A servo-driven hook draws a seedling tray into a robot and tips it. Design the arm between servo and tray. Datum: the servo's axis, at the outer face of its horn.

- Horn: a 20 mm disc with four M3 threads on a 14 mm circle. The arm lies on its face, toward the tray.
- Hook bar: 10 mm across, with an M3 thread in its end. Its axis is 181.6 mm forward of the datum and 29.5 mm below. It points toward the tray and holds it by a pin 49 mm from the arm.
- Behind the arm, 132 mm forward and 32 mm below, sits a 31 mm belt pulley when the slide is at rest. Its screw head comes within 0.8 mm of the horn's face plane, and the slide carries the arm past it.
- Load: 54 N at the pin, forward or back, if the tray jams.
- Swing: 93°.
- Five a year.

Only 0.8 mm separates the horn's face plane from a screw head, so the arm must be flat, nothing may stand out behind it, and it sits on a 3 mm disc that widens the gap to 3.8 mm. The arm is a 10 mm plate in 6061-T6, laser-cut. The bar's screw is countersunk for the same reason.

The arm is an arch. At rest its lower edge passes 28 mm above the servo's axis where the pulley is, well over the flange. Only the tip has to cross in front of the screw head.

The hub is 24 mm across and takes the horn's four screws, M3 x 16, in holes of 3.4 mm, each 7 mm from the servo's axis (ahead, behind, above and below). One more of 3.4 mm, on the bar's axis, is countersunk to 6.8 mm in the rear face for an M3 x 20. All five are drilled, as they are too narrow to laser-cut cleanly in 10 mm plate. The disc is a piece of its own, cut from 3 mm sheet of the same alloy: 20 mm across, with the same four holes for the horn's screws.

The pin's force acts 54 mm to one side of the plate's middle and bends it flatwise, its weak way. That sets the thickness: at the crown, where the arch is 18 mm deep, 10 mm gives 300 mm³. A jam of 54 N then causes 10 MPa flatwise plus 8 MPa edgewise there, and about 11 MPa of twisting shear near the 12 mm wide tip. The alloy yields at about 240 and 140.

Strength alone would allow 3 mm, but stiffness doesn't. Drawing the tray in bends the arm toward the pulley: a 3 mm plate, at 101 MPa, would curve by 101 / (70 000 × 1.5) = 0.00096 per mm, which moves the tip by 0.00096 / 2 × 182² = 16 mm at 54 N, and 3 N would already close a 0.8 mm gap to the screw head. The 10 mm plate curves by 9.7 / (70 000 × 5) = 0.000028 per mm, which moves the tip by about 0.5 mm. Of the 3.8 mm gap, 3.3 mm are left for the servo's play, or 1° of tilt at the horn. Arm and disc take their 13 mm on the tray's side, where 27 mm are free. The pin stays 49 mm from the arm, and so meets the tray 35 mm in from its side.

CAD program (CadQuery, mm):

```python
"""Right hook arm: x backward and y up from the servo's axis, z away from the tray. The horn's face, the brief's datum, is at z = 13, behind a 3 mm disc that is a piece of its own."""

import cadquery as cq

HOOK_T = 10  # keeps the tip off the pulley's screw when the tray jams
HOOK_TIP, HOOK_HUB, HOOK_EYE = (-181.6, -29.5), 12, 6.5
HORN_HOLES = [(7, 0), (0, 7), (-7, 0), (0, -7)]


def curved_arm(outer, inner, eyes, thick):
    """A plate between two arcs, each by three points, with round ends: (middle, radius)."""
    arm = (
        cq.Workplane("XY")
        .moveTo(*outer[0])
        .threePointArc(outer[1], outer[2])
        .lineTo(*inner[0])
        .threePointArc(inner[1], inner[2])
        .close()
        .extrude(thick)
    )
    for middle, r in eyes:
        arm = arm.union(cq.Workplane("XY").moveTo(*middle).circle(r).extrude(thick))
    return arm


y, z = HOOK_TIP

result = (
    curved_arm([(8, 7), (-80, 58), (y - 6, z + 1)], [(y + 6, z - 1), (-80, 40), (-8, -5)], [((0, 0), HOOK_HUB), (HOOK_TIP, HOOK_EYE)], HOOK_T)
    .faces(">Z")
    .workplane(origin=(0, 0, HOOK_T))
    .pushPoints(HORN_HOLES)
    .hole(3.4)
    .faces(">Z")
    .workplane(origin=(0, 0, HOOK_T))
    .pushPoints([HOOK_TIP])
    .cskHole(3.4, 6.8, 90)  # the bar's, countersunk in the rear face
)
```
